- Insulates an earthed heat sink from the solder side of a power board that carries 540 V, 12 mm away.
- Datum: the drive's top end (y) and back (z). The sink's flat face runs from y 2.5 to 209.5 and to z 175.
- Board: y 8 to 204, z 18 to 178.
- Eight hexagon standoffs, 5.5 mm across flats, at (62 and 198, 116.25 and 162.25), (14 and 198, 24.25), (14 and 115.5, 162.25).
- Power module at (132, 104.75), 62.8 × 56.7 mm over its clamps; it must touch bare metal.
- Lead bush at (186, 16.5), its fingers 14.8 mm across.
- Warm, dry air; must not feed a flame. 12,000 sheets a year.

The air gap alone insulates until a loose strand or a long pin bridges it. A 0.5 mm polycarbonate film of V0 grade stops that. It is self-adhesive, so it needs no screws of its own, and a steel-rule die cuts outline and openings together.

The sheet is 202 × 159 mm. It reaches 3 mm past the board at both ends and at the back. In front the sink ends before the board does, so the film stops 1 mm short of the sink's edge, where it cannot be caught and peeled.

The module's window is 66.8 × 59.7 mm, 1.5 to 2 mm wider than the clamps on each side, so no film gets under the ceramic. The standoffs stand in 9 mm holes, on metal. The bush's 15.2 mm opening breaks through the rear edge and becomes a notch.

The part in FreeCAD (millimetres):

```python
"""Insulating sheet, seen from the board. X is the brief's y, and Y runs against the brief's z; the sticky side lies at Z = 0."""

import FreeCAD as App
import Part
from FreeCAD import Vector

LEAD_HOLE_D = 14
SINK_H = 175
FIN_PITCH = 11.5


def fin_gap(k):
    """The brief's z of a place clear of the fins behind the heat sink's flat face, k + 1/2 pitches above the sink's mid-height; the standoffs' tapped holes run out there."""
    return SINK_H / 2 + (k + 0.5) * FIN_PITCH


POWER_BOARD = ((8, 18), (204, 178))
POSTS = [(y, fin_gap(k)) for y in (62, 198) for k in (2, 6)]
POWER_SCREWS = [(14, fin_gap(-6)), (198, fin_gap(-6)), (14, fin_gap(6)), (115.5, fin_gap(6))]
MODULE_AT = (132, fin_gap(1))
MODULE = (48, 56.7, 62.8)
RESISTOR_BUSH = (186, 16.5)
LINER_SHEET_T = 0.5


def rounded_box(x, y, z, radius):
    """A box from x[0] to x[1], y[0] to y[1] and z[0] to z[1], its upright edges rounded."""
    box = Part.makeBox(x[1] - x[0], y[1] - y[0], z[1] - z[0], Vector(x[0], y[0], z[0]))
    upright = [e for e in box.Edges if e.BoundBox.ZLength > (z[1] - z[0]) / 2]
    return box.makeFillet(radius, upright)


SHEET_WINDOW, SHEET_HOLE_D = (MODULE[2] + 4, MODULE[1] + 3), 9


def sheet_corners():
    (y0, z0), (y1, _) = POWER_BOARD
    return (y0 - 3, z0 - 3), (y1 + 3, SINK_H - 1)


def hole(y, z, diameter):
    """A cutter through the sheet at the brief's y and z."""
    return Part.makeCylinder(diameter / 2, LINER_SHEET_T + 2, Vector(y, -z, -1))


(y0, z0), (y1, z1) = sheet_corners()
sheet = rounded_box((y0, y1), (-z1, -z0), (0, LINER_SHEET_T), 2)

width, height = SHEET_WINDOW
window = rounded_box(
    (MODULE_AT[0] - width / 2, MODULE_AT[0] + width / 2),
    (-MODULE_AT[1] - height / 2, -MODULE_AT[1] + height / 2),
    (-1, LINER_SHEET_T + 1),
    2,
)
holes = [hole(y, z, SHEET_HOLE_D) for y, z in POSTS + POWER_SCREWS]
holes.append(hole(*RESISTOR_BUSH, LEAD_HOLE_D + 1.2))

result = sheet.cut([window] + holes)
Part.show(result)
```
